The front deck of a round floor robot lies lower than the rest and needs a finished cover that brings it level. This is the middle one of three covers. Positions are from the robot's centre, with y negative toward the nose.

- The front deck lies 1.6 mm low. It is a 2 mm ABS wall.
- Front edge, which is free: an arc of 126.85 mm radius at the deck's top. The wall below it leans out by 1°, to 127 mm at its foot. Rear edge: the straight mouth of the dust bin's bay at y = -61.3.
- The neighbouring covers begin at x = ±43.3.
- A button panel stands in the middle: a slot shape 18 mm wide and 35 mm long, centred at y = -92. It must stay visible and be framed evenly.
- Two 3.2 mm holes go through the wall at x = ±30, y = -72.
- Nothing may show on top, and hands rub along the front edge.
- 100,000 a year.

The cover has to look right at its gaps, so the gaps come first. It is 85.4 mm wide, which leaves an even 0.6 mm seam to each neighbour. The front arc has a radius of 126.85 mm, flush with the deck's top edge. The opening for the button panel is 0.2 mm larger all round than the panel.

I mould it in ABS, like the wall under it, so that both grow alike with heat and adhesive holds on both. The plate is 1.6 mm thick and brings the deck level.

Two 3 mm pins, 2 mm long, drop into the wall's holes and place the plate while the adhesive sets. No screw or clip shows. The upper front edge has a 0.5 mm chamfer, where it gets rubbed.

The mould parts at the underside, and the gate sits on the rear edge, facing the bay, away from the top face.

Each pin has a 1.4 mm hole up its middle, 2 mm deep from the tip. A solid pin, at 3 mm nearly twice as thick as the plate, would leave a sink mark in the top face, where nothing may show. The hole leaves a wall of about 0.8 mm, half the plate's thickness.

The part in CadQuery (millimetres):

```python
"""Centre trim."""

import math
import cadquery as cq

WALL = 2
DRAFT = 1
RADIUS = 150
DECK = 70
FRONT_DECK = 127
TRIM, TRIM_SPLIT, JOINT = 1.6, 43, 0.6
TRIM_PINS = [(-30, -72), (30, -72)]
PANEL_Y = -92
PANEL_W = 18
PANEL_L = 35
PEG = 3
PEG_CORE = 1.4  # leaves the pins a wall of half the plate's thickness, so that no sink mark shows on top
BIN_FRONT = -56
BAY_PLAY = 0.8
LUG_ROOM = 4.5
BAY_FRONT = BIN_FRONT - BAY_PLAY - LUG_ROOM


def lean(height, draft=DRAFT):
    return height * math.tan(math.radians(draft))


SUB_DECK = DECK - TRIM


def trim_panel(x0, x1, pins):
    bounds = cq.Workplane("XY", origin=(x0, -RADIUS, SUB_DECK)).box(
        x1 - x0, BAY_FRONT + RADIUS, TRIM, centered=False
    )
    plate = (
        cq.Workplane("XY", origin=(0, 0, SUB_DECK))
        .circle(FRONT_DECK - 0.3 / 2)
        .extrude(TRIM)
        .faces(">Z")
        .edges()
        .chamfer(0.5)
        .intersect(bounds)
    )
    pin_ends = cq.Workplane("XY", origin=(0, 0, SUB_DECK - WALL)).pushPoints(pins)
    pegs = pin_ends.circle(PEG / 2 - lean(WALL)).extrude(WALL, taper=-DRAFT)
    cores = (
        cq.Workplane("XY", origin=(0, 0, SUB_DECK - WALL))
        .pushPoints(pins)
        .circle(PEG_CORE / 2)
        .extrude(WALL, taper=DRAFT)
    )
    return plate.union(pegs).cut(cores)


panel_opening = (
    cq.Workplane("XY", origin=(0, PANEL_Y, SUB_DECK))
    .slot2D(PANEL_L + 2 * 0.2, PANEL_W + 2 * 0.2, 90)
    .extrude(TRIM)
)

result = trim_panel(JOINT / 2 - TRIM_SPLIT, TRIM_SPLIT - JOINT / 2, TRIM_PINS).cut(panel_opening)
```
